This link of a six-axis robot arm joins the shoulder axis J2 to the parallel elbow axis J3, 345 mm away. Positions across are from its middle plane, + on the drive side.

- The J2 end turns between cheeks 116 mm apart. Away from J3 it stays within 76 mm of the axis.
- J2 reducer: diameter 126, back face at +4, register 45, eighteen M5 on 117.5.
- Opposite: bearing 40 × 52 × 7, outer face at −56, cables through its middle.
- The J3 end straddles an elbow 102 wide; the forearm folds in between.
- J3 reducer hub: boss 86, seat at +71, eight M4 and a 4 mm dowel on 94. Opposite: hollow journal, neck 43, seat at −63, six M4 on 52.
- J3 motor, 60 square and 120 long, lies across, 197.5 from J3; its plate seats at +82.
- End stops: two elbow bosses, radius 8, 79 from J3 and 126 across their ends, meet pads 12 × 10 × 4 in the cheeks. Buffers on the shoulder meet the sides of the neck 81 and 102 from J2.
- Cable clamps 200 and 292 from J2 and a coupling bracket at 260, each on two M4 46 apart, seat at −64.
- Zero pins, diameter 5, enter from the − side, 45 from J2 and from J3.
- Motor, belt and cables are enclosed but accessible.
- Peak torque: 233 N m at J2, 110 N m at J3.
- Coolant mist. 300 a year.

Two joints, a motor, a belt and cables have to fit inside one stiff link, so it is a hollow box with a fork at the J3 end. Milled from solid it would start as a 34 kg block. At 300 a year it is sand cast in A356 with cores, then milled at the seats. It parts on the middle plane with 1° draft, and the walls are 4 to 5 mm.

The J2 end is 112 mm wide and the fork 106 mm inside, which leaves 2 mm a side at both joints. Under the J2 reducer the floor is 4.5 mm thick, but 9.5 mm in the ring that takes the eighteen threads. At 233 N m each screw carries 233 / 0.0588 / 18 = 220 N.

Both sides are open, with flat rims 94 mm from the middle plane and seven M4 threads each for covers. Hollows 10 mm deep in the cheeks' inner edges give the folding forearm room.

The part in CadQuery (millimetres):

```python
"""Upper arm."""

import math
import cadquery as cq

UPPER_ARM = 345
J3_AT = (UPPER_ARM, 0)
DRAFT = 1
STOCK = 2
WALL = 4
LEAD = 0.5  # lead-in chamfer of seats and spigots
PITCH = {3: 0.5, 4: 0.7, 5: 0.8, 6: 1, 8: 1.25, 10: 1.5}
SCREW_BOSS = 5.5


def tangents(circles):
    """The straight runs of a band laid anticlockwise round circles (x, y, r); r < 0 makes a hollow curve."""
    runs = []
    for (x0, y0, r0), (x1, y1, r1) in zip(circles, circles[1:] + circles[:1]):
        normal = math.atan2(y1 - y0, x1 - x0) - math.acos((r0 - r1) / math.hypot(x1 - x0, y1 - y0))
        c, s = math.cos(normal), math.sin(normal)
        runs.append(((x0 + c * r0, y0 + s * r0), (x1 + c * r1, y1 + s * r1)))
    return runs


def contour(circles, inset=0.0, z=0.0, plane="XY"):
    """The outline of that band, drawn in by inset, at height z."""
    sketch = cq.Workplane(plane).workplane(offset=z)
    if len(circles) == 1:
        x, y, r = circles[0]
        return sketch.moveTo(x, y).circle(r - inset)
    runs = tangents([(x, y, r - inset) for x, y, r in circles])
    sketch = sketch.moveTo(*runs[0][0])
    for (_, end), (following, _) in zip(runs, runs[1:] + runs[:1]):
        sketch = sketch.lineTo(*end).tangentArcPoint(following, relative=False)
    return sketch.close()


def oblong(x0, y0, x1, y1, r):
    return [(x0 + r, y0 + r, r), (x1 - r, y0 + r, r), (x1 - r, y1 - r, r), (x0 + r, y1 - r, r)]


def disc(d, at=(0, 0)):
    return [(*at, d / 2)]


def polar(r, angle):
    return cq.Vector(r * math.cos(math.radians(angle)), r * math.sin(math.radians(angle)), 0)


def ring_of(count, diameter, start=0.0, at=(0, 0)):
    return [(at[0] + diameter / 2 * math.cos(a), at[1] + diameter / 2 * math.sin(a)) for a in (math.radians(start + 360 * k / count) for k in range(count))]


def shifted(points, by):
    return [(x + by[0], y + by[1], *rest) for x, y, *rest in points]


def pairs(*points):
    return [(x, s * y) for x, y in points for s in ((1, -1) if y else (1,))]


def slope(height, angle=DRAFT):
    return height * math.tan(math.radians(angle))


def near(z): return cq.Plane((0, 0, z), (1, 0, 0), (0, 0, 1))  # X, Y


def far(z): return cq.Plane((0, 0, -z), (1, 0, 0), (0, 0, -1))  # X, -Y


def rods(d, z0, z1, at=((0, 0),), plane="XY"):
    return cq.Workplane(plane).workplane(offset=z0).pushPoints(list(at)).circle(d / 2).extrude(z1 - z0)


def block(x0, y0, z0, x1, y1, z1, plane="XY"):
    return cq.Workplane(plane).workplane(offset=z0).moveTo((x0 + x1) / 2, (y0 + y1) / 2).rect(x1 - x0, y1 - y0).extrude(z1 - z0)


def prism(circles, z0, z1, plane="XY"):
    return contour(circles, z=z0, plane=plane).extrude(z1 - z0)


def spun(profile):
    """A profile (r, z) turned about Z."""
    return cq.Workplane("XZ").polyline(profile).close().revolve(360, (0, 0, 0), (0, 1, 0))


def both(body):
    """A body and its mirror image across the parting."""
    return body.mirror("XY", union=True)


def two_sided(outline, half, edge=0.0):
    """An outline drawn up with draft to both sides of the parting, its outer edges rounded."""
    body = outline.extrude(half, taper=DRAFT)
    if edge:
        body = body.faces(">Z").edges().fillet(edge)
    return both(body)


class Holes:
    def __init__(self, face, at, d, depth):
        self.face = face
        self.at = at
        self.d = d  # diameter, or size of thread
        self.depth = depth


def placed(tool, holes):
    shape = tool.val()
    return cq.Workplane(holes.face).pushPoints(holes.at).eachpoint(lambda loc: shape.moved(loc), True)


def drilled(body, *sets):
    for h in sets:
        body = body.cut(rods(h.d, -h.depth, 0.5, h.at, h.face))
    return body


def tapped(body, *sets):
    """Threads, with the tap drill three pitches deeper."""
    for h in sets:
        core, end = (h.d - PITCH[h.d]) / 2, h.depth + 3 * PITCH[h.d]
        hole = spun([(0, 0.5), (h.d / 2, 0.5), (h.d / 2, -h.depth), (core, -h.depth), (core, -end), (0, -end - slope(core, 20))])
        body = body.cut(placed(hole, h))
    return body


def bored(body, *sets):
    """Seats, each with its lead-in."""
    for h in sets:
        r = h.d / 2
        seat = spun([(0, 0.5), (r + LEAD, 0.5), (r + LEAD, 0), (r, -LEAD), (r, -h.depth), (0, -h.depth)])
        body = body.cut(placed(seat, h))
    return body


def milled(body, *lands):
    """Milled floors (face, outline, high): all that stands on the outline, up to high, is cut away."""
    for face, outline, high in lands:
        body = body.cut(prism(outline, 0, high, face))
    return body


GEAR_J2 = {"d": 126, "long": 52, "bolts": ring_of(18, 117.5, 10), "thread": 5, "register": 45}
BEARINGS = {"6808": (40, 52, 7)}


def housing_seat(bearing):
    """The middle of N7, which stays tight in warm aluminium."""
    _, outer, wide = BEARINGS[bearing]
    return outer - (0.025 if outer > 50 else 0.02), wide


BELT_PITCH = 5
J3_BELT, J3_TEETH = 535, 28  # the same pulley at both ends

# boss: diameter, length; flange: diameter, thickness; dowel: into the cheek, between two of its bolts
HUB_J3 = {"boss": (86, 3), "flange": (101, 6), "bolts": ring_of(8, 94), "thread": 4, "dowel": ring_of(1, 94, 22.5), "dowel_d": 4}
# neck: its shoulder keeps the bearing in the link
STUB_LARGE = {"bearing": "6808", "neck": 43, "flange": (62, 4), "bolts": ring_of(6, 52)}
STUB_ROOM = 1

PLATE_SLOTS = pairs((-37.5, 16), (42, 11))
CLAMP_HOLES = [(0, s * 23) for s in (1, -1)]
CLAMP_SEATS = {
    "bay": cq.Plane((200, 0, -64), (1, 0, 0), (0, 0, -1)),
    "couplings": cq.Plane((260, 0, -64), (1, 0, 0), (0, 0, -1)),
    "arm": cq.Plane((292, 0, -64), (1, 0, 0), (0, 0, -1)),
}
CLAMP_SCREWS = {name: Holes(seat, CLAMP_HOLES, 4, 7.6) for name, seat in CLAMP_SEATS.items()}
J2_FACE = 56
ZERO_OUT, ZERO_HOLE, ZERO_BOSS = 45, 5, 12  # zero pins of J2 and J3: distance from the axis, hole, boss
NECK_FLAT = (81, 50.3, 11.5)  # its middle, and its slant
ROOT_R, ROOT_HALF, ROOT_EDGE, ROOT_POCKET = 71, 56, 4, 66
BAY_AT, BAY_R, FORK_R = UPPER_ARM - (J3_BELT - J3_TEETH * BELT_PITCH) / 2, 56.5, 62
NECK = [(0, 0, ROOT_R), (94, -200.5, -150), (BAY_AT, 0, BAY_R - 0.4), (94, 200.5, -150)]
ARM_SIDE = [(BAY_AT, 0, BAY_R), (235, -457, -400), (*J3_AT, FORK_R), (235, 457, -400)]
FORK_IN, ARM_WALL, ARM_SEAM = 53, 4.5, 94
ARM_FLOOR = FORK_IN + ARM_WALL
SCOOP_AT, SCOOP_DEEP, SCOOP_R = 259, 10, 190
BAY_FLAT = (-65, 50.5, 30)  # between the cheeks: direction and distance from the bay's middle, half length
ARM_SCREWS = pairs((BAY_AT - 49, 0), (146, 49), (242, 49.5), (340, 54.5))
J3_FACE, J3_DECK, J3_STUB_AT = 68, 82, 63
J3_LAND = J3_FACE + HUB_J3["boss"][1]
J2_FLOOR = J2_FACE - GEAR_J2["long"]
FLOOR_THICK, FLOOR_RING = 4.5, (106, 9.5)  # under the J2 reducer; the bore and depth of the ring that its screws go into
J2_GEAR_LAND = (near(J2_FLOOR), disc(GEAR_J2["d"] + 4), 5)
J2_REGISTER = Holes(near(J2_FLOOR), [(0, 0)], GEAR_J2["register"], 11)
J2_GEAR_SCREWS = Holes(near(J2_FLOOR), GEAR_J2["bolts"], GEAR_J2["thread"], FLOOR_RING[1])
ROOT_ZERO = Holes(far(ROOT_HALF), [(-ZERO_OUT, 0)], ZERO_HOLE, 6)
J2_BEARING_SEAT = Holes(far(ROOT_HALF), [(0, 0)], *housing_seat(STUB_LARGE["bearing"]))
J2_BEARING_WAY = Holes(far(ROOT_HALF), [(0, 0)], 48, 13)
ARM_LANDS = [(side(ARM_SEAM), oblong(80, -75, 420, 75, 10), 5) for side in (near, far)]
ARM_COVER_SCREWS = [Holes(side(ARM_SEAM), ARM_SCREWS, 4, 8) for side in (near, far)]
J3_HUB_LAND = (near(J3_LAND), disc(HUB_J3["flange"][0] + 1, J3_AT), 24)
J3_HUB_SEAT = Holes(near(J3_LAND), [J3_AT], HUB_J3["boss"][0], 20)
J3_HUB_SCREWS = Holes(near(J3_LAND), shifted(HUB_J3["bolts"], J3_AT), HUB_J3["thread"], 9.5)
J3_HUB_DOWEL = Holes(near(J3_LAND), shifted(HUB_J3["dowel"], J3_AT), HUB_J3["dowel_d"], 12)
J3_MOTOR_LAND = (near(J3_DECK), shifted([(-39.7, -16, 9.3), (-26.5, -25.5, 9), (27, -25.5, 9), (43.5, -12, 10.5), (43.5, 12, 10.5), (27, 25.5, 9), (-26.5, 25.5, 9), (-39.7, 16, 9.3), (-56, 0, -13)], (BAY_AT, 0)), 13)
J3_PLATE_SCREWS = Holes(near(J3_DECK), shifted(PLATE_SLOTS, (BAY_AT, 0)), 4, 10)
J3_STUB_LAND = (far(J3_STUB_AT), disc(STUB_LARGE["flange"][0] + 6, J3_AT), 5)
J3_STUB_HOLE = Holes(far(J3_STUB_AT), [J3_AT], STUB_LARGE["neck"] + STUB_ROOM, 12)
J3_STUB_SCREWS = Holes(far(J3_STUB_AT), shifted(STUB_LARGE["bolts"], J3_AT), 4, 12)
FORK_ZERO = Holes(far(J3_STUB_AT), [(UPPER_ARM + ZERO_OUT, 0)], ZERO_HOLE, J3_STUB_AT - FORK_IN + 1)
BOSS_AT = (71, 35)
BOSS_R = 8
J3_STOPS, J3_PAD, J3_PAD_LEAN = (-63.3, 191), (12, 10, 4), 20


def pad_seat(angle):
    """On the +Z cheek; its Y runs across the arm."""
    side = math.copysign(1, angle)
    heading = math.degrees(math.atan2(BOSS_AT[1], BOSS_AT[0])) + angle - 90
    lean = heading + side * (J3_PAD_LEAN - 90)
    out, normal = polar(math.hypot(*BOSS_AT), heading), polar(1, lean)
    origin = cq.Vector(*J3_AT, FORK_IN + J3_PAD[1] / 2) + out - normal * (BOSS_R + J3_PAD[2])
    return cq.Plane(origin, polar(1, lean - 90 * side), normal)


PAD_SEATS = [pad_seat(angle) for angle in J3_STOPS]


def clamp_pad(name):
    return prism([(*p, 7) for p in CLAMP_HOLES], -7, 0, CLAMP_SEATS[name])


def bosses(holes, d, deep):
    return rods(d, -deep, 0, holes.at, holes.face)


def scoops(deeper=0.0):
    """Hollows in the inner edges of the upper arm's cheeks, where the forearm folds in."""
    def scoop(y):
        out = cq.Vector(0, y, -1).normalized()
        centre = cq.Vector(SCOOP_AT, y * BAY_R, FORK_IN) + out * (SCOOP_R - SCOOP_DEEP)
        return rods(2 * (SCOOP_R + deeper), -13 - deeper, 13 + deeper, plane=cq.Plane(centre, out, cq.Vector(0, y, 1)))
    return both(scoop(1).union(scoop(-1)))


def bay_flat(deeper=0.0):
    """It keeps the bay's wall clear of the rolled forearm's cover until the elbow is on its lower stop."""
    heading, out, half = BAY_FLAT
    plane = cq.Plane((BAY_AT, 0, 0), polar(1, heading), (0, 0, 1))
    return block(out - deeper, -half, -FORK_IN - deeper, BAY_R + WALL, half, FORK_IN + deeper, plane)


def pad_blocks(x0, x1, z0, z1, across):
    """A block at each seat of a J3 stop pad, from inside the fork into the cheek."""
    first, second = (block(x0, -across, z0, x1, across, z1, seat) for seat in PAD_SEATS)
    return both(first.union(second))


def arm_body():
    x, y, slant = NECK_FLAT
    neck = two_sided(contour(NECK), ROOT_HALF, ROOT_EDGE)
    for side in (1, -1):
        plane = cq.Plane((x, side * y, 0), polar(1, -side * slant), (0, 0, 1))
        notch = contour(shifted(oblong(-12, -5, 11, 5, 1.5), (0, side * 5)), plane=plane)
        neck = neck.cut(both(notch.extrude(ROOT_HALF + 1, taper=-DRAFT)))
    return two_sided(contour(ARM_SIDE), ARM_SEAM + STOCK).union(neck)


def arm_gap():
    hollows = scoops().cut(pad_blocks(-8, 5.5, -12, 0, J3_PAD[1] / 2 + 3))
    kept = two_sided(contour([(BAY_AT - 20, 0, BAY_R + 3), (BAY_AT + 2, 0, BAY_R + 0.3)]), FORK_IN + 2)
    return (
        prism(oblong(BAY_AT + 5, -90, UPPER_ARM + 90, 90, 5), -FORK_IN, FORK_IN)
        .cut(kept)
        .union(hollows)
        .union(bay_flat())
        .union(pad_blocks(-12, 12, 0, 24, J3_PAD[1] / 2 + 1.5))
    )


def arm_room():
    over = ARM_SEAM + STOCK + 1
    bays = (
        both(contour(ARM_SIDE, ARM_WALL + slope(ARM_FLOOR), ARM_FLOOR).extrude(over - ARM_FLOOR, taper=DRAFT))
        .cut(scoops(ARM_WALL))
        .union(prism([(BAY_AT + x, 0, BAY_R - WALL - 1) for x in (0, 2)], -ARM_FLOOR - 1, ARM_FLOOR + 1))
        .cut(rods(2 * SCREW_BOSS, -over, over, ARM_SCREWS))
        .cut(rods(HUB_J3["flange"][0] + 3, 0, J3_LAND + STOCK, [J3_AT]))
        .cut(rods(STUB_LARGE["flange"][0] + 2, -J3_STUB_AT - STOCK, 0, [J3_AT]))
        .cut(block(BAY_AT - 60, -60, J3_DECK - 8, BAY_AT - 33.5, 60, J3_DECK + STOCK))
        .cut(block(BAY_AT + 34, -60, J3_DECK - 8, BAY_AT + 52, 60, J3_DECK + STOCK))
        .cut(clamp_pad("bay"))
        .cut(clamp_pad("arm"))
        .cut(bosses(CLAMP_SCREWS["couplings"], 13, 7))
        .cut(bosses(FORK_ZERO, ZERO_BOSS, 7))
        .cut(pad_blocks(-16, 16, -WALL - 1, 20, J3_PAD[1] / 2 + 6))
    )
    floor = rods(2 * (ROOT_POCKET + WALL), J2_FLOOR - FLOOR_RING[1], ROOT_HALF).cut(rods(FLOOR_RING[0], -ROOT_HALF, J2_FLOOR - FLOOR_THICK))
    neck = (
        two_sided(contour(NECK, WALL + 0.1), ROOT_HALF - ARM_WALL)
        .cut(floor)
        .cut(rods(J2_BEARING_SEAT.d + 12, -ROOT_HALF, 11 - ROOT_HALF))
        .cut(bosses(ROOT_ZERO, ZERO_BOSS, 11))
        .cut(rods(60, -ROOT_HALF, ROOT_HALF, pairs((NECK_FLAT[0] + 7, NECK_FLAT[1] + 23))))
    )
    return (
        bays.union(neck)
        .cut(bay_flat(ARM_WALL))
        .union(contour(disc(2 * ROOT_POCKET), z=J2_FLOOR + STOCK).extrude(ROOT_HALF - J2_FLOOR, taper=DRAFT))
        .union(rods(J2_REGISTER.d - 2 * STOCK - 1, -ROOT_HALF - 1, J2_FLOOR + 5))
        .union(rods(J3_HUB_SEAT.d - 2 * STOCK - 1, FORK_IN - 1, ARM_SEAM, [J3_AT]))
        .union(rods(J3_STUB_HOLE.d - 2 * STOCK - 1, -ARM_SEAM, 1 - FORK_IN, [J3_AT]))
    )


arm = arm_body().cut(arm_gap()).cut(arm_room())
arm = milled(arm, *ARM_LANDS, J2_GEAR_LAND, J3_HUB_LAND, J3_MOTOR_LAND, J3_STUB_LAND)
arm = bored(arm, J2_REGISTER, J2_BEARING_SEAT, J3_HUB_SEAT)
arm = drilled(arm, J2_BEARING_WAY, ROOT_ZERO, J3_HUB_DOWEL, J3_STUB_HOLE, FORK_ZERO)
arm = tapped(arm, J2_GEAR_SCREWS, *ARM_COVER_SCREWS, J3_HUB_SCREWS, J3_PLATE_SCREWS, J3_STUB_SCREWS, *CLAMP_SCREWS.values())

result = arm
```
